A tube bumper protects the front of a 445 kg tracked mower. Two arms carry it, and each needs a foot by which the bumper can be unbolted.

Datum: the midpoint between the foot's two bolts, on the frame's front face.
- The frame face is a tube wall 57.15 mm high, centred on the datum. Between its rounded corners 47.5 mm is flat.
- It offers two M8 threads, 46 mm apart in a level line.
- The arm is an upright plate 6.35 mm thick, welded square to the foot midway between the bolts, from 20 mm below to 22 mm above the datum.
- Worst load: the mower pushes against a tree with full track pull. Each arm takes 2,400 N rearward, 56 mm above the bolts.
- A socket must reach the M8 heads.
- Volume: 600 a year, used outdoors.

The push acts above the bolts, so the foot tips about the upper edge of the wall's flat, 24 mm up, and pulls on them: 2,400 × (56 - 24) / 24 is 3,200 N, or 1,600 N a bolt.

That force bends the foot between bolt and arm, over 19.8 mm. Counting only the 42 mm height that the arm backs, 6.35 mm plate sees 112 MPa. S235 is enough, and a laser-cut flat needs no further work before welding.

It is 74 mm wide, which leaves 9.5 mm of metal outside each 9 mm hole. At 54.15 mm high it covers the whole flat of the wall and stays 3 mm short of the tube's height. Corners are rounded to 5 mm.

The bolts stand far enough from the arm for a socket. The foot is powder coated with the bumper.

The model, in OpenSCAD:

```openscad
// Bumper foot.

$fn = 96;

T6 = 6.35;
CLEAR_M8 = 9;  // holes that screws pass
RAIL = 57.15;
BUMPER_BOLT_SPAN = 46;

module rounded_rectangle(width, height, r) {
    offset(r = r)
        square([width - 2 * r, height - 2 * r], center = true);
}

module holes(d, points) {
    for (p = points)
        translate(p)
            circle(d = d);
}

module foot() {
    rotate([90, 0, 0])
        linear_extrude(height = T6)
            difference() {
                rounded_rectangle(BUMPER_BOLT_SPAN + 28, RAIL - 3, 5);
                holes(CLEAR_M8, [for (k = [1, -1]) [k * BUMPER_BOLT_SPAN / 2, 0]]);
            }
}

foot();
```
